In a mixer's greased gear case a hardened worm drives this wheel, which turns an upright shaft at 233 rpm with up to 45 N m. The worm has four right-hand starts, normal module 2, 20° pressure angle, 13° lead angle, and diameters of 35.6 mm at the pitch line and 30.6 at the root. Its axis passes 42.41 mm from the shaft's. The shaft is 25 mm in diameter with an 8 mm key. Taking the worm's axis as the zero height, the shaft's shoulder is 9 mm above it and a spacer of 30 mm outside diameter ends 11 mm below. A hub 42 mm across turns on a parallel shaft 51 mm away. The ratio is 6 : 1, and 1,500 wheels are needed a year.

Six to one with four starts gives 24 teeth. The worm is hard and slides fast, so the wheel is phosphor bronze.

A plain cylindrical wheel would touch the worm only at points. I turn a throat of 15.8 mm radius round the rim, so that the teeth wrap the worm and touch it along lines. The throat stays 0.5 mm clear of the worm's root.

The teeth are 18 mm wide, centred on the worm. A 2 mm hub of 34 mm diameter fills the rest of the 20 mm between shoulder and spacer. The outside diameter of 55.3 mm passes the neighbouring hub by 51 − 27.6 − 21 = 2.4 mm.

The gaps have the shape that a hob like the worm would leave, with round roots. They are milled on an indexer, where one program serves all 24. The keyway is broached.

CAD program (CadQuery, mm):

```python
"""Worm wheel. Throated: its teeth wrap round the worm, and touch it along lines.

Drawn upside down: z = 0 is the face that meets the shaft's shoulder, the worm's axis lies at z = 9, and the hub on top meets the spacer.
"""

from math import acos, atan2, cos, degrees, hypot, pi, radians, sin, sqrt, tan
import cadquery as cq


def polar(r, angle, z):
    return cq.Vector(r * cos(radians(angle)), r * sin(radians(angle)), z)


MODULE, BACKLASH = 2, 0.15
STARTS = 4
WHEEL_TEETH = 24
LEAD_ANGLE = 13
WORM_R, WHEEL_R = STARTS * MODULE / sin(radians(LEAD_ANGLE)) / 2, WHEEL_TEETH * MODULE / cos(radians(LEAD_ANGLE)) / 2
LEAD = STARTS * pi * MODULE / cos(radians(LEAD_ANGLE))
CENTRES, HOB_R, THROAT_R, WHEEL_RIM, ROOT_R = WORM_R + WHEEL_R, WORM_R + 1.25 * MODULE, WORM_R - MODULE, WHEEL_R + 1.5 * MODULE, 1.25
WHEEL_W = 18
GEAR_HUB = 2
HUB_R, BORE_R = 34 / 2, 25 / 2
EDGE = 0.5
KEYWAY = (8, 15.8)  # DIN 6885: width and floor from the axis


def wheel_flank(r, z, side):
    """The angle of a tooth's flank at this radius, z from the wheel's middle: what a hob of the worm's shape leaves as it rolls through."""
    reach, angles = acos(min((CENTRES - sqrt(HOB_R ** 2 - z ** 2)) / r, 1)), []
    for turn in (reach * k / 40 for k in range(-40, 41)):
        across = CENTRES - r * cos(turn)
        groove = LEAD / STARTS / 4 - BACKLASH / 2 + (hypot(across, z) - WORM_R) * tan(radians(20))
        angles.append(turn + (side * groove + LEAD * atan2(z, across) / 2 / pi - r * sin(turn)) / WHEEL_R)
    return degrees(min(angles) if side > 0 else max(angles))


def gap_outline(z):
    """The outline of one gap between the worm wheel's teeth, z from its middle. Its root is round."""
    root, pitch, height = CENTRES - sqrt(HOB_R ** 2 - z ** 2), 360 / WHEEL_TEETH, WHEEL_W / 2 + z
    middle = (wheel_flank(root, z, 1) + wheel_flank(root, z, -1) + pitch) / 2

    def half(r, side):
        return max(side * (middle - wheel_flank(r, z, side)) + pitch * (side < 0), degrees(ROOT_R / r))

    radii = [root + MODULE * f for f in (0.5, 1, 1.5, 2, 2.6)]
    near, far = ([polar(r, middle - side * half(r, side), height) for r in radii] for side in (1, -1))
    return cq.Wire.assembleEdges([
        cq.Edge.makeSpline(near),
        cq.Edge.makeLine(near[-1], far[-1]),
        cq.Edge.makeSpline(far[::-1]),
        cq.Edge.makeThreePointArc(far[0], polar(root, middle, height), near[0]),
    ])


def wheel_gap():
    """One gap, trimmed just outside the rim so that neighbouring gaps stay apart."""
    gap = cq.Solid.makeLoft([gap_outline((WHEEL_W / 2 + 0.5) * k / 3) for k in range(-3, 4)])
    trim = cq.Workplane("XY", origin=(0, 0, -5)).circle(WHEEL_RIM + 0.1).extrude(WHEEL_W + 10)
    return cq.Workplane(obj=gap).intersect(trim).val()


top = WHEEL_W + GEAR_HUB
throat = sqrt(THROAT_R ** 2 - (CENTRES - WHEEL_RIM) ** 2)  # half its width at the rim
blank = (
    cq.Workplane("XZ")
    .moveTo(WHEEL_RIM - EDGE, 0)
    .lineTo(WHEEL_RIM, EDGE)
    .lineTo(WHEEL_RIM, WHEEL_W / 2 - throat)
    .threePointArc((CENTRES - THROAT_R, WHEEL_W / 2), (WHEEL_RIM, WHEEL_W / 2 + throat))
    .lineTo(WHEEL_RIM, WHEEL_W - EDGE)
    .lineTo(WHEEL_RIM - EDGE, WHEEL_W)
    .lineTo(HUB_R, WHEEL_W)
    .lineTo(HUB_R, top - EDGE)
    .lineTo(HUB_R - EDGE, top)
    .lineTo(BORE_R + EDGE, top)
    .lineTo(BORE_R, top - EDGE)
    .lineTo(BORE_R, EDGE)
    .lineTo(BORE_R + EDGE, 0)
    .close()
    .revolve(360, (0, 0, 0), (0, 1, 0))
)

gap = wheel_gap()
gaps = cq.Workplane("XY").polarArray(0, 0, 360, WHEEL_TEETH).eachpoint(lambda loc: gap.moved(loc))

width, floor = KEYWAY
keyway = cq.Workplane("XY").box(floor, width, 400, centered=(False, True, True))

result = blank.cut(gaps).cut(keyway)
```
